- Covers the power connections on top of a servo motor and seals them against water jets.
- Datum: the frame's flat top, on its centre line, 78 mm behind the mounting face; y rearward. It is flat to x ±21.5, and its edges beyond are rounded to a radius of 5.
- Blind M3 threads at x ±17.5, y 15, 4.6 deep.
- The frame ends at y 38, in a joint that is not sealed on top.
- Gasket: 1.5 mm thick, to be squeezed to 1.2. Its opening spans x ±12 from y 8 to 20.5, and x ±19.5 from there to y 34. Beside the narrow part it has a 5 mm hole round each screw.
- Cable: 9 mm, leaving forward, its axis 6.5 above the frame. A round-topped rubber grommet, 14 wide and 4.5 long, surrounds it from y 2 and must be squeezed.
- Contents: a cable clamp 23.2 wide and 11.75 high, from y 8.45 to 15.95; its screw heads, 14.15 high at x ±7.6, y 12.2; a plug 9 high from y 21 to 32.5; an earth core arching to 12.9.
- Room: 30 mm above the frame.
- About 100 °C. 30,000 a year.

Two seals are closed by one pair of screws: the gasket below, and the grommet round the cable. The cap is moulded in glass-filled PBT, open downward, with 2 mm walls.

It is 46 × 41 mm and 15.3 high. On the squeezed gasket its ceiling stands 14.5 above the frame, 0.35 over the tallest screw heads. A cross wall at y 35 presses the gasket on the frame ahead of the unsealed joint. The side walls stand from x 21 to 23, partly over the frame's rounded edge. That has dropped 0.23 at x 23, so the gasket's squeeze falls from 0.3 at their inside to 0.07 at their outside. Their inner 1 mm makes the seal: at x 22 the edge has dropped only 0.03, which leaves a squeeze of 0.27.

The grommet sits in a pocket 13.4 wide, so it is squeezed by 0.3 a side and down on the gasket. Ahead of it the opening is 10 mm, too small for the grommet to slip out. That opening's sides lean by 3 degrees, because the mould's halves shut on them.

The screws sit in recesses at the sides, on seats 7 mm high, so M3 × 12 reaches 3.8 mm into the frame. Bosses 1.2 high stand on the frame and limit the squeeze.

CAD program (CadQuery, mm):

```python
"""Power cable cap. Built upright on its rim, with y toward the rear; z = 0 is the rim, which stands 1.2 above the frame's top."""

import math
import cadquery as cq

MOULD_DRAFT = 1
SHUT_DRAFT = 3  # at the edges of openings, where the mould's halves shut on each other
M3_CLOSE = 3.2
STOP_D = 4.8  # bosses that pass through a gasket and limit its squeeze to a fifth
CAP_W = 46
CAP_LONG = 41
CAP_H = 15.3
CAP_SHOULDER = 7
CAP_TOP_W = 38.6
CAP_TOP_LONG = 29.5
CAP_WALL = 2
CAP_EDGE = 0.6
CAP_ROUNDS = (1, 0.8)  # its inside corners, ahead of the cross wall and behind it
CAP_SCREW = (17.5, 15)
CAP_RECESS = (14, 8.2)
CAP_BOSS_D = 8
CAP_RIB = (35, 1.6)  # place and thickness
CAP_GASKET_GAP = 1.2
CABLE_H = 5.3
ARCH_W = 10
GROMMET = (14, 4.5)
GROMMET_SQUEEZE = 0.3
SOCKET_WALL = 1.5


def tan(degrees):
    return math.tan(math.radians(degrees))


def polar(radius, degrees):
    return radius * math.cos(math.radians(degrees)), radius * math.sin(math.radians(degrees))


def both_sides(x):
    """Points to the left and right of the cable, in line with the screws."""
    return [(side * x, CAP_SCREW[1]) for side in (-1, 1)]


def is_convex(solid, edge):
    """Whether two faces of the solid meet at an outward corner along the edge."""
    middle = edge.positionAt(0.5)
    a, b = [face.normalAt(middle) for face in edge.ancestors(solid, "Face").Faces()]
    across = a - b
    return across.Length > 0.01 and not solid.isInside(middle + across * 0.02)


def cap_body(inset):
    """The power cap's hipped outside, or with an inset its hollow, before their edges are rounded."""
    lean = CAP_SHOULDER * tan(MOULD_DRAFT)
    half, top, rise = CAP_W / 2 - inset, CAP_H - inset, CAP_H - CAP_SHOULDER
    side, back = (CAP_W - CAP_TOP_W) / 2 / rise, (CAP_LONG - CAP_TOP_LONG) / rise
    side_knee = CAP_SHOULDER - inset * (math.hypot(1, side) - 1) / side
    back_knee = CAP_SHOULDER - inset * (math.hypot(1, back) - 1) / back
    end = CAP_LONG - inset
    right = [(half, 0), (half - lean, side_knee), (half - lean - side * (top - side_knee), top)]
    across = (
        cq.Workplane("XZ")
        .polyline(right + [(-x, z) for x, z in right[::-1]])
        .close()
        .extrude(-CAP_LONG)
    )
    along = (
        cq.Workplane("YZ")
        .polyline([
            (inset, 0),
            (end, 0),
            (end - lean, back_knee),
            (end - lean - back * (top - back_knee), top),
            (inset + top * tan(MOULD_DRAFT), top),
        ])
        .close()
        .extrude(CAP_W, both=True)
    )
    return across.intersect(along)


def arch(width, draft=MOULD_DRAFT):
    """A round-topped opening about the power cable, whose sides lean out toward the cap's rim."""
    x, rise = polar(width / 2, draft)
    high = CABLE_H + rise
    foot = x + high * tan(draft)
    return (
        cq.Workplane("XZ")
        .moveTo(-x, high)
        .lineTo(-foot, 0)
        .lineTo(foot, 0)
        .lineTo(x, high)
        .threePointArc((0, CABLE_H + width / 2), (-x, high))
        .close()
    )


def cap_room():
    """The power cap's hollow, less screw bosses, the grommet's socket and a cross wall."""
    socket_end = CAP_WALL + GROMMET[1]
    recess_walls = (
        cq.Workplane("XY", origin=(0, 0, CAP_SHOULDER - CAP_WALL))
        .placeSketch(
            cq.Sketch()
            .push(both_sides(CAP_RECESS[0] - CAP_WALL + 8))
            .rect(16, CAP_RECESS[1] + 2 * CAP_WALL)
            .reset()
            .vertices()
            .fillet(2)
        )
        .extrude(CAP_H, taper=-MOULD_DRAFT)
    )
    bosses = (
        cq.Workplane("XY")
        .pushPoints(both_sides(CAP_SCREW[0] + 4))
        .slot2D(8 + CAP_BOSS_D, CAP_BOSS_D)
        .extrude(CAP_SHOULDER, taper=-MOULD_DRAFT)
    )
    socket_walls = (
        cq.Workplane("XY")
        .placeSketch(
            cq.Sketch()
            .rect(GROMMET[0] + 2.4, 2 * (socket_end + SOCKET_WALL))
            .vertices()
            .fillet(1)
        )
        .extrude(CAP_H, taper=-MOULD_DRAFT)
    )
    # presses the gasket on the frame, ahead of the joint where the frame ends
    rib = (
        cq.Workplane("XY")
        .center(0, CAP_RIB[0])
        .rect(CAP_W, CAP_RIB[1])
        .extrude(CAP_H, taper=-MOULD_DRAFT)
    )
    hollows = cap_body(CAP_WALL).cut(recess_walls).cut(bosses).cut(socket_walls).cut(rib)

    ahead, behind = sorted(hollows.solids().vals(), key=lambda s: s.Center().y)
    rounded = []
    for hollow, radius in zip((ahead, behind), CAP_ROUNDS):
        edges = [e for e in hollow.Edges() if e.Center().z > 0.1 and is_convex(hollow, e)]
        rounded.append(hollow.fillet(radius, edges))

    socket = arch(GROMMET[0] - 2 * GROMMET_SQUEEZE).extrude(-CAP_LONG).intersect(
        cq.Workplane("XY")
        .center(0, CAP_WALL + GROMMET[1] / 2)
        .rect(CAP_W, GROMMET[1])
        .extrude(CAP_H, taper=MOULD_DRAFT)
    )
    return (
        cq.Workplane(obj=rounded[0])
        .union(cq.Workplane(obj=rounded[1]))
        .union(arch(ARCH_W, SHUT_DRAFT).extrude(-(socket_end + 3)))
        .union(socket)
    )


recesses = (
    cq.Workplane("XY", origin=(0, 0, CAP_SHOULDER))
    .placeSketch(
        cq.Sketch()
        .push(both_sides(CAP_RECESS[0] + 8))
        .rect(16, CAP_RECESS[1])
        .reset()
        .vertices()
        .fillet(0.8)
    )
    .extrude(CAP_H, taper=-MOULD_DRAFT)
)
screws = cq.Workplane("XY", origin=(0, 0, -CAP_GASKET_GAP)).pushPoints(both_sides(CAP_SCREW[0]))

cap = (
    cap_body(0)
    .edges()
    .filter(lambda e: e.Center().z > 0.1)
    .fillet(CAP_EDGE)
    .cut(cap_room())
    .cut(recesses)
    .union(screws.circle(STOP_D / 2).extrude(CAP_GASKET_GAP, combine=False))
    .cut(
        cq.Workplane("XY", origin=(0, 0, -CAP_GASKET_GAP))
        .pushPoints(both_sides(CAP_SCREW[0]))
        .circle(M3_CLOSE / 2)
        .extrude(CAP_GASKET_GAP + CAP_SHOULDER)
    )
)

result = cap
```
